Under each motor of a spraying drone hangs a valve with two spray booms. Your part hangs it there; we need 1,600 a year.

Above is a socket, 14.4 mm in bore and 10 mm deep, whose floor lies 2 mm below the mounting face. Below is the valve. It has a solid 12 mm spigot, 16 mm long, on a 15 mm shoulder, and a 2 mm cross hole 8 mm above that shoulder. The booms' axis is 19 mm under the shoulder and should come 75 to 95 mm below the mounting face. Liquid enters the valve from the side, so none passes through your part. Valve, booms and nozzles weigh little, but hands and crop may knock them with 50 N sideways, down to the nozzle tips 43 mm below the booms' axis. Chemicals splash it daily.

Nothing flows through it, so a plain tube will do. I take drawn 6061 tube, 14.29 mm outside with a 1.1 mm wall. It drops into the socket with 0.06 mm all round for glue, and its 12.09 mm bore fits the valve's spigot.

Sawn to 62 mm, it puts the booms' axis 2 + 62 + 19 = 83 mm below the face, inside the range asked for. One 2 mm cross hole, 8 mm from the lower end, lines up with the valve's. A pin through both holds the valve in and sets its direction, and can be driven out again.

A 50 N knock at the nozzle tips acts 114 mm below the socket's mouth and makes 5.7 N m. The tube's section modulus is 140 mm³, so it bends at about 41 MPa, far below what the alloy stands. Sawing and one drilled hole are all the machining. Tumbling takes off the burrs and anodising guards against the chemicals.

The part in build123d (millimetres):

```python
"""Nozzle stem, drawn upside down: z = 0 is the end on the socket's floor, 2 mm below the mounting face, and z runs down to the valve."""

import math
from build123d import *

STEM_D, STEM_WALL, STEM_L = 14.287, 1.1, 62
STEM_PIN = 8
KEY_D = 2


def facing(origin, way, x_dir=None):
    """A place whose z points along way."""
    return Plane(origin, x_dir=x_dir, z_dir=way).location


def outline(corners):
    """A face through (x, y) or (x, y, radius) corners."""
    face = Face(Wire.make_polygon([c[:2] for c in corners]))
    for c in corners:
        if len(c) > 2:
            face = face.fillet_2d(c[2], [min(face.vertices(), key=lambda v: math.dist((v.X, v.Y), c[:2]))])
    return face if face.normal_at().Z > 0 else -face


def half_section(corners):
    """(radius, z) corners as a face to revolve about Z."""
    return Plane.XZ * outline(corners)


def ring_section(bore, outside, z0, z1):
    return half_section([(bore / 2, z0), (outside / 2, z0), (outside / 2, z1), (bore / 2, z1)])


def straight_tube(d, wall, length):
    with BuildPart() as tube:
        revolve(ring_section(d - 2 * wall, d, 0, length), Axis.Z)
    return tube.part


with BuildPart() as stem:
    add(straight_tube(STEM_D, STEM_WALL, STEM_L))
    with Locations(facing((0, 0, STEM_L - STEM_PIN), (0, 1, 0))):
        Hole(KEY_D / 2)

result = stem.part
```
